A robot leg's link is a 42 mm wide body with a channel, open toward the child, in which a 30 mm bar slides; this part closes the channel and carries the padded cuff's arm. Measured down from the joint axis and sideways from the link's centreline, the body ends at 161 mm and has M3 threads 18 mm to either side at 45, 126 and 155 mm; an electronics box takes tapping screws of 2.9 mm from the child's side, 25 mm to either side at 58 and 112 mm. On one side only, against the child's side of this part, sits the arm's holder, 26 to 49 mm out and centred at 135 mm, with M4 threads 32 and 44 mm out, 15 mm above and below its centre, and an M6 knob at 41 mm. The cuff pushes fore and aft with 300 N, 80 mm toward the child, and we need 60 a year.

The cuff's push is the load that counts: 300 N at 80 mm pries with 24 N m. Where the ear leaves the body, about 60 mm of plate carries it. At 4 mm thick that is 24,000/(60 × 4²/6) = 150 MPa, which suits 7075-T6.

The part is flat, so it is laser cut, then drilled and countersunk in a jig, tumbled and anodised. The outline is 58 mm wide over the box and grows an ear to 52 mm on the cuff's side, with a 20 mm radius where the two meet.

Six M3 screws are countersunk on the child's side, so their heads lie flush there. The holder's four M4 screws come from the opposite face, because the holder covers this one. The knob and the box screws get plain clearance holes. Four vent slots, 4 mm wide, lie over the upper part of the channel.

The part in FreeCAD (millimetres):

```python
"""Left link plate."""

import math
import FreeCAD as App
import Part
from FreeCAD import Vector

FOOT_Y = -38
LINK_END = -161
PLATE_T, VENT_Y = 4, (-54, -62, -70, -78)
PLATE_SCREWS = [(x, y) for x in (-18, 18) for y in (-45, -126, -155)]
BOX_HALF = 29
BOX_Y = (-122, -48)
BOX_SCREW_X, BOX_SCREW_Y = 25, (-58, -112)
CUFF_Y = -135
CUFF_KNOB_X = 41
HOLDER_X = (26, 49)
HOLDER_SCREWS = [(x, y) for x in (32, 44) for y in (-15, 15)]
UP = Vector(0, 0, 1)
DOWN = Vector(0, 0, -1)
CLEARANCE = {2.5: 2.9, 3: 3.4, 4: 4.5, 5: 5.5, 6: 6.6}


def outline(*corners):
    """A closed face through corners (x, y, radius)."""
    spots, runs = [Vector(x, y, 0) for x, y, r in corners], []
    for k, (x, y, r) in enumerate(corners):
        here = spots[k]
        back = (spots[k - 1] - here).normalize()
        on = (spots[(k + 1) % len(spots)] - here).normalize()
        half = back.getAngle(on) / 2
        leg = r / math.tan(half)
        middle = (back + on).normalize() * (r / math.sin(half) - r)
        runs.append([here + back * leg, here + middle, here + on * leg])
    edges = []
    for run, after in zip(runs, runs[1:] + runs[:1]):
        edges.append(Part.Arc(*run).toShape())
        edges.append(Part.LineSegment(run[-1], after[0]).toShape())
    return Part.Face(Part.Wire(edges))


def slot(a, b, y, wide):
    """A closed face with round ends, along X from centre a to centre b."""
    r = wide / 2
    edges = [
        Part.LineSegment(Vector(a, y - r, 0), Vector(b, y - r, 0)).toShape(),
        Part.Arc(Vector(b, y - r, 0), Vector(b + r, y, 0), Vector(b, y + r, 0)).toShape(),
        Part.LineSegment(Vector(b, y + r, 0), Vector(a, y + r, 0)).toShape(),
        Part.Arc(Vector(a, y + r, 0), Vector(a - r, y, 0), Vector(a, y - r, 0)).toShape(),
    ]
    return Part.Face(Part.Wire(edges))


def drilled(spots, way, d, depth):
    return [Part.makeCylinder(d / 2, depth, Vector(*spot), way) for spot in spots]


def countersunk(spots, way, size, depth):
    wide = 2.24 * size  # ISO 10642
    d = CLEARANCE[size]
    sunk = (wide - d) / 2
    tools = []
    for spot in spots:
        start = Vector(*spot)
        head = Part.makeCone(wide / 2, d / 2, sunk, start, way)
        shank = Part.makeCylinder(d / 2, depth - sunk, start + way * sunk, way)
        tools.append(head.fuse(shank))
    return tools


def at_z(z, spots):
    return [(x, y, z) for x, y in spots]


def make_left_link_plate():
    """Closes the link's channel; its ear, toward -X, carries the cuff arm's holder."""
    ear = HOLDER_X[1] + 3
    plate = outline(
        (23, FOOT_Y - 1, 2), (-23, FOOT_Y - 1, 2), (-BOX_HALF, BOX_Y[1] - 3, 4),
        (-BOX_HALF, CUFF_Y + 42, 20), (-ear, CUFF_Y + 21, 6), (-ear, LINK_END + 3, 6),
        (-23, LINK_END, 6), (23, LINK_END, 2), (23, BOX_Y[0] - 8, 4),
        (BOX_HALF, BOX_Y[0], 4), (BOX_HALF, BOX_Y[1] - 3, 4),
    ).extrude(UP * PLATE_T)
    tools = drilled([(-CUFF_KNOB_X, CUFF_Y, 0)], UP, CLEARANCE[6], PLATE_T)
    tools += countersunk([(-x, CUFF_Y + y, PLATE_T) for x, y in HOLDER_SCREWS], DOWN, 4, PLATE_T)
    for y in VENT_Y:
        tools.append(slot(-10, 10, y, PLATE_T).extrude(UP * PLATE_T))
    tools += countersunk(at_z(0, PLATE_SCREWS), UP, 3, PLATE_T)
    tools += drilled([(s * BOX_SCREW_X, y, 0) for s in (1, -1) for y in BOX_SCREW_Y], UP, CLEARANCE[3], PLATE_T)
    return plate.cut(tools)


result = make_left_link_plate()
Part.show(result)
```
